Seal the joint between a motor's rear shield and its end cap against hosing, to IP56. Seen from the motor's front, with its axis as centre, both faces are 115 mm square with corners cut by 9.5 mm. The shield's wall is only 2.5 mm thick, along the outer edge, and 1.8 mm across the cut corners.

Four M4 screws pull the cap on, on a 117 mm circle at 35°, 125°, 215° and 305°. Their bosses reach in from the wall, 7.5 mm wide on the shield and 12 mm on the cap. When closed, the faces are 1 mm apart. A position sensor and its leads fill the middle, so keep that open. The parts are cast and not machined on this joint. It gets warm, and the cap comes off for service. 2,000 a year.

As-cast faces need something soft that fills small errors, so this is a flat gasket of NBR, cut on a steel-rule die. It is 1.2 mm thick and is squeezed to 1 mm, about 17%. No hard stop holds the faces 1 mm apart, so the screws' travel must: once the cap lies on the rubber and the screws' heads touch the cap, give each screw about 0.3 turn, crosswise and in small steps. At M4's pitch of 0.7 mm, that is 0.2 mm.

The outside is 114.5 mm square, a quarter of a millimetre inside the castings, so the rubber has room to bulge and doesn't stand out, though its edge can be seen in the gap. Along its sides, the frame is about 4.3 mm wide, and across the corners 2.8 mm. That is more than the wall's 2.5 mm and 1.8 mm, so the gasket still covers the wall if it is laid a little to one side, and it is stiff enough to handle.

At each screw, a pad 12 mm wide reaches in with the cap's boss and surrounds a 4.5 mm hole. The screws thus hold the gasket in place, and water that follows a thread meets rubber. Everything else in the middle is cut away for the sensor.

The model, in CadQuery:

```python
"""Cap gasket."""

import math
import cadquery as cq

EDGE = 0.5  # the gasket is so much smaller across than the castings
STOCK = 2  # wall round each screw head's recess in the cap
GASKET, GASKET_FREE = 1, 1.2  # as its screws squeeze it, and as cut
CLEAR = {3: 3.4, 4: 4.5, 5: 5.5, 6: 6.6, 8: 9}  # ISO 273
DIAGONALS = [45 + 90 * k for k in range(4)]
SQUARE = 115
SQUARE_CUT = 9.5
TIE_PCD = 117
CAP_SCREWS = [a - 10 for a in DIAGONALS]
REAR_WALL = 2.5
CAP_M = 4
CAP_SINK_D = 8


def polar(d, angles):
    return [(d / 2 * math.cos(math.radians(a)), d / 2 * math.sin(math.radians(a))) for a in angles]


def octagon(width, height, cut):
    x, y = width / 2, height / 2
    return [(x, cut - y), (x, y - cut), (x - cut, y), (cut - x, y), (-x, y - cut), (-x, cut - y), (cut - x, -y), (x - cut, -y)]


def rear_opening(wall, boss, depth):
    """The opening between rear shield and end cap, with a boss at each of the cap's screws."""
    opening = (
        cq.Workplane("XY")
        .polyline(octagon(SQUARE - 2 * wall, SQUARE - 2 * wall, SQUARE_CUT - wall))
        .close()
        .extrude(depth)
    )
    x, y = polar(TIE_PCD, CAP_SCREWS)[0]
    slot = cq.Workplane("XY").center(x + SQUARE / 2, y).slot2D(SQUARE + boss, boss).extrude(depth)
    for k in range(len(CAP_SCREWS)):
        opening = opening.cut(slot.rotate((0, 0, 0), (0, 0, 1), 360 / len(CAP_SCREWS) * k))
    return opening


gasket = (
    cq.Workplane("XY")
    .polyline(octagon(SQUARE - EDGE, SQUARE - EDGE, SQUARE_CUT))
    .close()
    .extrude(GASKET_FREE)
    .cut(rear_opening(REAR_WALL + 2 * GASKET, CAP_SINK_D + 2 * STOCK, GASKET_FREE))
    .faces(">Z")
    .workplane(origin=(0, 0, 0))
    .pushPoints(polar(TIE_PCD, CAP_SCREWS))
    .hole(CLEAR[CAP_M])
)

result = gasket
```
